- Leads four separate air lines, up to 8 bar, from a fixed housing into a shaft that swings 180 degrees.
- Datum: shaft axis on the housing's top face.
- Air arrives at (45, −8), (−45, −8), (53.5, 8) and (−53.5, 8). It must enter the shaft at heights 17, 10, 24 and 31, in that order.
- Shaft: 68 mm hub; a 100 mm collar turns above height 38. Four 14 mm notches in it stand over the housing's M6 threads at each end of the swing, and let the screws and their key through before the flange goes on. On its bearing lies a loose ring, 70 across, up to height 3.
- That bearing's outer ring, 78 mm, stands 2 mm out of the housing and is there to centre on.
- Housing threads: M6 at (±41, ±24). A 6 mm dowel at (−66, 0) stands out 5 mm.
- Keep clear: a 15 mm pin sweeps round at radius 67.5, down to height 10. Stop blocks stand beyond y ±49.5.
- Oil mist; 300 a year.

The seals need a bore that runs true to the shaft. I turn the bore, all its grooves and the 78 mm seat for the bearing in one chucking, from 6061, so the 0.1 mm gap round the hub stays even. Anodising follows.

Five seal grooves at a pitch of 7 mm leave one air groove between each pair, at the four heights asked for. Each line rises through a 4 mm hole at x ±49 and goes inward through a cross drilling, plugged at its mouth. The lowest would cut into the foot, so it is drilled slantwise from height 13. O-ring pockets in the underside span each housing hole and its riser.

The sweeping pin sets the outside: a boss of 118 mm passes 1 mm inside it, and a 9 mm foot passes 1 mm below it. Flats 85 mm apart keep 7 mm from the stop blocks. The boss is 37.5 high, 0.5 under the collar. The dowel fits a slot, since the bearing already centres the piece.

The model, in CadQuery:

```python
"""Distributor. Centres on the upper bearing, and leads the four air lines from the housing into the turning shaft."""

import math
import cadquery as cq

M5 = (5, 0.8, 4.2)
M6_CLEAR = 6.6
M6_CBORE = 11
DOWEL_D = 6
DOWEL_PLAY = 0.02
DOWEL_SLOT = 1  # a part's second locator is a slot, so much longer than wide toward the first, which takes up the error of their pitch
LEAD = 0.5  # lead-in chamfer of seats, pilots and dowel holes
LENGTH = 268
HEIGHT = 84
UPPER_BEARING = (60, 78, 10, 4.5)
UPPER_Z = 76
UPPER_TOP = UPPER_Z + UPPER_BEARING[2]
WITHDRAWAL_D, WITHDRAWAL_T, WITHDRAWAL_GAP = 70, 1, 0.3
SMALL_CORD = 1.5
SMALL_POCKET = 1.15
GLIDE_GROOVE_W, GLIDE_GROOVE_DEPTH = 2.2, 2.45
PLUG_TAP = 6.6
LOW_PORT_X, LOW_PORT_Z, HIGH_PORT_X, HIGH_PORT_Z = 45, 18, 53.5, 38
RISER_Y = 8
FLANGE_T = 18
FLANGE_TOP = 144
FLANGE_Z = FLANGE_TOP - FLANGE_T
FLANGE_RECESS = 4
HUB_D = 68
HUB_Z = UPPER_TOP + WITHDRAWAL_T
COLLAR_T = 8
SHAFT_TOP = FLANGE_Z + FLANGE_RECESS
COLLAR_Z = SHAFT_TOP - COLLAR_T
CHANNEL_D = 4
FOOT_D, FOOT_T, FOOT_EDGE, BOSS_D, FLATS = 156, 9, 1, 118, 85
FOOT_RUNOUT_X, FOOT_RUNOUT_R = 45, 2  # the chamfers along the flats end in this cone beside the boss
BOSS_H = COLLAR_Z - 0.5 - HEIGHT
PILOT_DEPTH, STRIP_DEPTH, STRIP_D = UPPER_TOP + 2 * WITHDRAWAL_GAP - HEIGHT, HUB_Z + WITHDRAWAL_GAP - HEIGHT, WITHDRAWAL_D + 1  # room for the bearing and the withdrawal ring
SLEEVE_D, AIR_GROOVE_D, AIR_GROOVE_W = HUB_D + 0.2, 77, 2.5
FIRST_SEAL, SEAL_PITCH = 6.5, 7
SEAL_LEVELS = [FIRST_SEAL + k * SEAL_PITCH for k in range(5)]
AIR_LEVELS = [z + SEAL_PITCH / 2 for z in SEAL_LEVELS[:-1]]
UPTAKE_X, RISER_RING = 49, 10
LINE_LEVELS = [AIR_LEVELS[k] for k in (1, 0, 2, 3)]  # the ring groove of each port
LOWEST_LINK = FOOT_T + 4  # the lowest line is drilled slantwise down from this height, clear of the foot
BOSS_SCREWS = [(x, y) for x in (41, -41) for y in (24, -24)]
BOSS_CBORE_DEPTH = 7.5
FOOT_DOWEL_X = -66
FOOT_DOWEL_HOLE = 6.5
PORTS = [(s * x, z) for x, z in ((LOW_PORT_X, LOW_PORT_Z), (HIGH_PORT_X, HIGH_PORT_Z)) for s in (1, -1)]
RISERS = [(x, -RISER_Y if z == LOW_PORT_Z else RISER_Y) for x, z in PORTS]
UPTAKES = [(math.copysign(UPTAKE_X, x), y) for x, y in RISERS]
RISER_POCKETS = [((x + u) / 2, y) for (x, y), (u, _) in zip(RISERS, UPTAKES)]


def distributor_link(x, y, level):
    """The plugged drilling from the outside, through an uptake, into its ring groove."""
    start, end = (math.copysign(math.sqrt((d / 2) ** 2 - y**2), x) for d in (BOSS_D, AIR_GROOVE_D))
    mouth = cq.Vector(start, y, max(level, LOWEST_LINK))
    run = mouth - cq.Vector(end, y, level)
    return mouth, run.normalized(), M5[2], round(run.Length)


LINKS = [distributor_link(x, y, level) for (x, y), level in zip(UPTAKES, LINE_LEVELS)]


def drilled(mouth, outward, d, depth, point=118):
    """A drilled hole from its mouth into the metal; depth is that of the full diameter."""
    inward = outward * -1
    hole = cq.Solid.makeCylinder(d / 2, depth, mouth, inward)
    tip = cq.Solid.makeCone(d / 2, 0, d / 2 / math.tan(math.radians(point / 2)), mouth + inward * depth, inward)
    return cq.Workplane(obj=hole).union(cq.Workplane(obj=tip))


seat, strip, sleeve = UPPER_BEARING[1] / 2, STRIP_D / 2, SLEEVE_D / 2
foot, boss = FOOT_D / 2, BOSS_D / 2
distributor = (
    cq.Workplane("XZ")
    .polyline([(seat + LEAD, 0), (foot, 0), (foot, FOOT_T - FOOT_EDGE), (foot - FOOT_EDGE, FOOT_T), (boss, FOOT_T), (boss, BOSS_H - LEAD), (boss - LEAD, BOSS_H),
               (sleeve + LEAD, BOSS_H), (sleeve, BOSS_H - LEAD), (sleeve, STRIP_DEPTH), (strip, STRIP_DEPTH), (strip, PILOT_DEPTH), (seat, PILOT_DEPTH), (seat, LEAD)])
    .close()
    .revolve(360, (0, 0), (0, 1))
    .intersect(cq.Workplane("XY").box(2 * FOOT_D, FLATS, BOSS_H, centered=(True, True, False)))
)

# what a pointed cutter takes along the top edges of the foot
for side in (-1, 1):
    for way in (-1, 1):
        x, y, r = way * FOOT_RUNOUT_X, side * (FLATS / 2 + FOOT_RUNOUT_R - FOOT_EDGE), FOOT_RUNOUT_R
        vee = (
            cq.Workplane("YZ", origin=(x, 0, 0))
            .polyline([(y - r, FOOT_T), (y, FOOT_T - r), (y + r, FOOT_T)])
            .close()
            .extrude(way * LENGTH)
        )
        runout = cq.Solid.makeCone(0, r, r, cq.Vector(x, y, FOOT_T - r), cq.Vector(0, 0, 1))
        distributor = distributor.cut(vee).cut(cq.Workplane(obj=runout))

for z in SEAL_LEVELS:
    distributor = distributor.cut(cq.Workplane("XY", origin=(0, 0, z)).cylinder(GLIDE_GROOVE_W, HUB_D / 2 + GLIDE_GROOVE_DEPTH))
for z in AIR_LEVELS:
    distributor = distributor.cut(cq.Workplane("XY", origin=(0, 0, z)).cylinder(AIR_GROOVE_W, AIR_GROOVE_D / 2))

distributor = (
    distributor
    .copyWorkplane(cq.Workplane("XY", origin=(0, 0, BOSS_H)))
    .pushPoints(BOSS_SCREWS)
    .cboreHole(M6_CLEAR, M6_CBORE, BOSS_CBORE_DEPTH, BOSS_H)
)

# the dowel's slot along x
dowel = DOWEL_D + DOWEL_PLAY
distributor = (
    distributor
    .copyWorkplane(cq.Workplane("XY", origin=(FOOT_DOWEL_X, 0, 0)))
    .slot2D(DOWEL_SLOT + dowel, dowel)
    .cutBlind(FOOT_DOWEL_HOLE)
    .copyWorkplane(cq.Workplane("XY", origin=(FOOT_DOWEL_X, 0, 0)))
    .slot2D(DOWEL_SLOT + dowel + 2 * LEAD, dowel + 2 * LEAD)
    .cutBlind(LEAD, taper=45)
)

distributor = (
    distributor
    .copyWorkplane(cq.Workplane("XY"))
    .pushPoints(RISER_POCKETS)
    .circle(RISER_RING / 2 + SMALL_CORD)
    .cutBlind(SMALL_POCKET)
)

for (x, y), level in zip(UPTAKES, LINE_LEVELS):
    distributor = distributor.cut(drilled(cq.Vector(x, y, 0), cq.Vector(0, 0, -1), CHANNEL_D, level + 2))
for mouth, outward, d, depth in LINKS:
    plug = cq.Workplane(cq.Plane(origin=mouth, normal=outward)).cylinder(2 * PLUG_TAP, M5[0] / 2)
    distributor = distributor.cut(plug).cut(drilled(mouth, outward, d, depth))

result = distributor
```
